An encoder with its own bearings sits on a motor shaft that runs a few hundredths of a millimetre out of true at 5,000 rpm. Its body must follow that motion, yet not rotate, or the position signal shifts. Design the link between body and motor; 500 are needed each year.

Datum: the motor's end face, positive toward the encoder.

- Motor side: two M3 threads at radius 26.5, opposite each other, at 0.
- Encoder side: face at 7, two M2.5 threads at radius 18, a quarter turn from the M3 ones. The face is relieved 1 mm between them.
- The encoder must turn at least 3 degrees each way for adjustment before the M3 screws are tightened.
- A 20 mm collar turns inside; two set screws in it are reached from the side, 45 degrees from the M3 threads.
- Wires leave the encoder at radius 14.5, 0.8 mm thick.
- A cover of 62 mm bore surrounds it all.

The link must be stiff in rotation and soft in every other direction. A flat ring on two cranked legs does that in all directions but one. The legs hold the ring at two points and the encoder hangs from the two points between, so the ring bends when the shaft wobbles.

The one it misses is sideways, square to the line through the M3 screws. There both legs stand edge-on, as they do in rotation, and a leg's section is (10/0.3)² = 1,100 times as stiff in bending as it is flat-on, so the shaft's run-out would load the encoder's bearings. A second pair of legs, a quarter turn from the first, therefore joins the ring to the encoder. Each pair bends flat-on where the other stands edge-on, and in rotation all four stand edge-on.

Two pairs 7 mm tall, one above the other, would need 13.7 mm between the faces, and there are 7. So the pairs share the height: the ring lies 1 mm off the motor, and all four legs rise from it, two to the encoder and two to feet that stand on 6 mm spacer sleeves. The legs are 6 and 5.3 mm tall. The shorter ones are the stiffer: 5 mm between the middles of their flats, they give 12EI/h³ = 12 × 190,000 × 0.0225 / 5³ = 410 N/mm each. A shaft 0.03 mm off centre then loads the bearings with 25 N at most, and the strip with 3Etδ/h² = 205 MPa, which hard 301 bears without end.

The ring is 5 mm wide, 41 mm across at the feet and 59 mm at the encoder's screws, which clears the collar and the cover and leaves those screws open from the motor side. Its upper face is at 1.3, below the set screws' way in, which begins at 1.75, and the wires turn outward above it. Hard 301 strip, 0.3 mm thick, bends easily out of its plane, while legs 10 mm wide resist turning edge-on. Bends have a 1.2 mm inner radius.

The feet end at radius 30, inside the cover. Their slots are 7 mm long for M3 screws, which gives about 4 degrees each way. The motor's designer is asked for the two sleeves, 6 mm across and 6 mm long, and for M3 x 12 screws in place of M3 x 6: sleeve and foot take 6.3 mm, which leaves 5.7 mm in the thread, as before. The screws' heads stand beside the encoder, 0.75 mm clear of its 46 mm body. The sides stay open for the set-screw key, which comes in 45 degrees from all four legs.

The blank is laser cut and all four legs, which rise the same way from the ring, are bent in one operation.

The model, in FreeCAD:

```python
"""Leaf spring. A ring with two pairs of cranked legs, to the motor and to the encoder: stiff about the axis, soft along and across it.

The encoder's face lies at z = 0 and the motor's at z = 7, so z runs from the encoder to the motor, against the brief's datum.
"""

import FreeCAD as App
import Part
from FreeCAD import Vector

CLEARANCE = {2: 2.2, 2.5: 2.9, 3: 3.4, 4: 4.5, 5: 5.5}
FRONT_T, RING_L, REAR_T = 16, 64, 7
REAR_AT = FRONT_T + RING_L
BACK_AT = REAR_AT + REAR_T
PILOT_H = 4
PILOT_AT = BACK_AT + PILOT_H
ENCODER_AT = PILOT_AT + 0.5
HUB_COLLAR_L = 5.5
HUB_STEP_L = 1
BODY_AT = ENCODER_AT + HUB_COLLAR_L + HUB_STEP_L
LEAF_T = 0.3
LEAF_BEND_R = 1.2
LEAF_D = 41
LEAF_BORE = 31
LEAF_LEG_W = 10
LEAF_TOE = 30
LEAF_H = BODY_AT - PILOT_AT
LEAF_LIFT = 1  # the ring lies so far off the motor, below the set screws' way in
LEAF_STRETCH = 9  # the ring is drawn out so far toward each of the encoder's screws, which leaves them open
FOOT_SLEEVE_L = 6  # a spacer under each foot lets both pairs of legs share the height
FOOT_M = 3
FOOT_R = 26.5
FOOT_SLOT_L = 7  # once the hub is clamped, the body turns 4 degrees each way to trim the phase
EAR_M = 2.5
EAR_R = 18

X, Y, Z = Vector(1, 0, 0), Vector(0, 1, 0), Vector(0, 0, 1)


def bend(start, end, centre):
    """The shorter arc from start to end about centre."""
    outward = ((start + end) * 0.5 - centre).normalize()
    return Part.Arc(start, centre + outward * (start - centre).Length, end).toShape()


def slot(length, width, height):
    """It lies along y, centred on the origin, and rises from z = 0."""
    r, c = width / 2, (length - width) / 2
    wire = Part.Wire([
        Part.LineSegment(Vector(r, -c, 0), Vector(r, c, 0)).toShape(),
        bend(Vector(r, c, 0), Vector(0, c + r, 0), Vector(0, c, 0)),
        bend(Vector(0, c + r, 0), Vector(-r, c, 0), Vector(0, c, 0)),
        Part.LineSegment(Vector(-r, c, 0), Vector(-r, -c, 0)).toShape(),
        bend(Vector(-r, -c, 0), Vector(0, -c - r, 0), Vector(0, -c, 0)),
        bend(Vector(0, -c - r, 0), Vector(r, -c, 0), Vector(0, -c, 0)),
    ])
    return Part.Face(wire).extrude(Vector(0, 0, height))


def cranked_leg(root, toe, high):
    """It lies along x: flat from root at z = 0, over the crank, and flat to toe at z = high."""
    big, knee = LEAF_BEND_R + LEAF_T, LEAF_D / 2
    shin = knee + big

    def at(x, z):
        return Vector(x, -LEAF_LEG_W / 2, z)

    lower, upper = at(knee, big), at(shin + LEAF_BEND_R, high - big)  # the bends' centres
    edges = Part.makePolygon([at(knee, LEAF_T), at(root, LEAF_T), at(root, 0), at(knee, 0)]).Edges
    edges.append(bend(at(knee, 0), at(shin, big), lower))
    edges.append(Part.LineSegment(at(shin, big), at(shin, high - big)).toShape())
    edges.append(bend(at(shin, high - big), at(shin + LEAF_BEND_R, high - LEAF_T), upper))
    edges += Part.makePolygon([
        at(shin + LEAF_BEND_R, high - LEAF_T), at(toe, high - LEAF_T), at(toe, high), at(shin + LEAF_BEND_R, high),
    ]).Edges
    edges.append(bend(at(shin + LEAF_BEND_R, high), at(shin - LEAF_T, high - big), upper))
    edges.append(Part.LineSegment(at(shin - LEAF_T, high - big), at(shin - LEAF_T, big)).toShape())
    edges.append(bend(at(shin - LEAF_T, big), at(knee, LEAF_T), lower))
    return Part.Face(Part.Wire(edges)).extrude(Vector(0, LEAF_LEG_W, 0))


ring_middle, ring_back = (LEAF_D + LEAF_BORE) / 4, LEAF_H - LEAF_LIFT
ear_leg = cranked_leg(LEAF_BORE / 2, ring_middle + LEAF_STRETCH, ring_back)  # from the encoder out to the ring
foot_leg = cranked_leg(ring_middle, LEAF_TOE, FOOT_SLEEVE_L + LEAF_T - LEAF_LIFT)  # from the ring out to the foot

ring = slot(LEAF_D + 2 * LEAF_STRETCH, LEAF_D, LEAF_T).cut(slot(LEAF_BORE + 2 * LEAF_STRETCH, LEAF_BORE, LEAF_T))
ring = ring.translated(Vector(0, 0, ring_back - LEAF_T))
legs = [ear_leg.rotated(Vector(0, 0, 0), Z, angle) for angle in (90, 270)]
legs += [foot_leg.rotated(Vector(0, 0, ring_back / 2), axis, 180) for axis in (X, Y)]
spring = ring.multiFuse(legs).removeSplitter()

foot_slot = slot(FOOT_SLOT_L, CLEARANCE[FOOT_M], LEAF_H)
for side in (1, -1):
    spring = spring.cut(foot_slot.translated(Vector(side * FOOT_R, 0, 0)))
    spring = spring.cut(Part.makeCylinder(CLEARANCE[EAR_M] / 2, LEAF_H + 2, Vector(0, side * EAR_R, -1)))

result = spring
Part.show(result)
```
